It carries a toy's boot, steps with a crank and moves an arm link.

Places are (forward, up) from the crank pin; x runs outward from the toy's middle, in mm.
- Crank pin: 4.6, throw 3; free x 21.9 to 25.1. Its disc, 6.3 radius about the crank's axis, lies inside; a 7 washer outside.
- Fixed peg: 4.6, mean place (21, 0), same x.
- Arm link: 2 thick from x 25.2, 4.8 eye, at (6.5, 8.5).
- Gearbox side: x 18.6.
- Body's roof: centred 12.2 under the crank axis, 1.6 thick, slot 8.6 wide centred at x 22.9, to 8.9 before and behind that axis; then 3.6 wide centred at x 23.5, to 18 before and 12.7 behind. It backs the leg sideways; no 5 mm rod may enter.
- Boot socket: 5.1 (x) by 9.1, centred at x 22.5, floor 61 down, 6 deep. A 2.3 screw rises 6.2 through the floor.
- Sole: 82 down. 90 N pull, 25 N sideways.
- 200,000 yearly.

Eye and slot rub on pin and peg at every step, and the strut must bend without breaking; acetal does both in one moulding.

A 3 mm plate holds the 4.8 mm eye, a slot 6.4 mm longer than its width for the peg's travel, and a 4.6 mm stud for the link. Below it the strut grows to 8 x 10 mm, as an H, so that no section is thick enough to sink badly. Its inner flange starts 9.7 mm under the pin, clear of the crank's disc; the outer starts at 4.2 mm, clear of the washer.

With the crank pin at its lowest, the 25 N push acts 72 mm below the roof: 1,800 N mm. The inner flange has barely begun there, so the plate, 21 mm wide, and the outer flange carry it: over about 40 mm³ that is 45 MPa, about two thirds of acetal's yield. Where the leg passes the roof, the plate stands out up to 3.7 mm behind the strut and 5 to 7 mm before it, and keeps the slot filled.

A 5 x 9 mm tenon enters the boot, with a pilot for the screw. Its root reaches 1 mm into the strut, so its whole section carries.

CAD program (CadQuery, mm):

```python
"""Left leg: the right one, mirrored, so that its z runs inward."""

import math
import cadquery as cq

DRAFT = 1  # degrees, on walls
PIN_DRAFT = 0.6  # on ribs, bosses and bores
LEAD_IN = 0.3
PILOT_D = 1.8
CRANK = (1.5, 82)
THROW, PEG_REACH = 3, 21
PIVOT_D, PIVOT_PLAY = 4.6, 0.2
LEG_X, LEG_T, LEG_RAIL = 22, 3, 2.8
STRUT_X, STRUT_W, STRUT_T, STRUT_TOPS = 22.9, 10, 8, (9.7, 4.2)  # its inner and outer flanges end so far under the crank pin
STRUT_GROOVE, APRON = 2.8, (3.7, 8, 17)  # the plate stands out before and behind the strut, between these depths under the pin
TENON, TENON_PILOT, TENON_ROOT = (5, 9, 8), 7.5, 1  # its root reaches so far into the strut's drafted end
LINK_T = 2
LEVER = 8
STUD = (LEVER - CRANK[0], 8.5)  # the link's stud on the leg, from the crank pin
SOCKET_FLOOR = 21


def slope(degrees):
    return math.tan(math.radians(degrees))


def pad(at, w, h, z0, z1, draft=0):
    """A block, w x h at z0, that leans in by its draft toward z1."""
    lean = abs(z1 - z0) * slope(draft)
    return (
        cq.Workplane("XY", origin=(*at, z0))
        .rect(w, h)
        .workplane(offset=z1 - z0)
        .rect(w - 2 * lean, h - 2 * lean)
        .loft(ruled=True)
    )


STRUT_L, TENON_Z = CRANK[1] - SOCKET_FLOOR, LEG_T - TENON[0] / 2


def make_leg_right():
    """About the crank pin, x forward, z outward from 22 mm off the toy's middle: an eye, a slot for the peg, the link's stud, an apron that fills the slot
    in the hip's roof, and an H-shaped strut whose tenon stands in the boot."""
    hole, half, (reach, apron_top, apron_end) = PIVOT_D + PIVOT_PLAY, STRUT_W / 2, APRON
    thick, wide, long = TENON
    foot = STRUT_L - long

    rail_l, rail_w = PEG_REACH + THROW - 1, hole + 2 * LEG_RAIL
    rail = cq.Workplane("XY").center(rail_l / 2, 0).slot2D(rail_l + rail_w, rail_w).extrude(LEG_T)
    boss = cq.Workplane("XY").center(*STUD).circle(4).extrude(LEG_T)
    apron = (
        cq.Workplane("XY")
        .polyline([
            (-half, -foot), (half, -foot), (half, -apron_end - reach), (half + reach, -apron_end),
            (15, -4), (15, 4), (STUD[0] + 3, STUD[1] + 2), (STUD[0] - 3, STUD[1] + 2),
            (-half + 0.5, 2), (-half - reach, -apron_top), (-half - reach, -apron_end + 2), (-half, -apron_end - reach),
        ])
        .close()
        .extrude(LEG_T)
    )
    eye = cq.Workplane("XY").circle(hole / 2).extrude(LEG_T)
    peg_slot = cq.Workplane("XY").center(PEG_REACH, 0).slot2D(2 * THROW + 0.4 + hole, hole).extrude(LEG_T)
    leg = apron.union(rail).union(boss).cut(eye).cut(peg_slot)

    for side, web, top in zip((-1, 1), (0, LEG_T), STRUT_TOPS):
        face = STRUT_X + side * STRUT_T / 2 - LEG_X
        leg = leg.union(pad((0, -(foot + top) / 2), STRUT_W, foot - top, web, face, PIN_DRAFT))
        leg = leg.cut(pad((0, -(foot + top) / 2 + 2), STRUT_GROOVE, foot - top, web, face, -DRAFT))

    leg = leg.union(pad((0, (long + TENON_ROOT) / 2 - STRUT_L), wide, long + TENON_ROOT, LEG_T - thick, LEG_T))

    stud = (
        cq.Workplane("XY", origin=(*STUD, LEG_T))
        .circle(PIVOT_D / 2)
        .extrude(LINK_T + 0.4)
        .faces(">Z")
        .chamfer(LEAD_IN)
    )
    stud_pilot = cq.Workplane("XY", origin=(*STUD, 0)).circle(PILOT_D / 2).extrude(10)
    tenon_pilot = cq.Workplane("XZ", origin=(0, -STRUT_L, TENON_Z)).circle(PILOT_D / 2).extrude(-TENON_PILOT)
    return leg.union(stud).cut(stud_pilot).cut(tenon_pilot)


result = make_leg_right().mirror("XY")
```
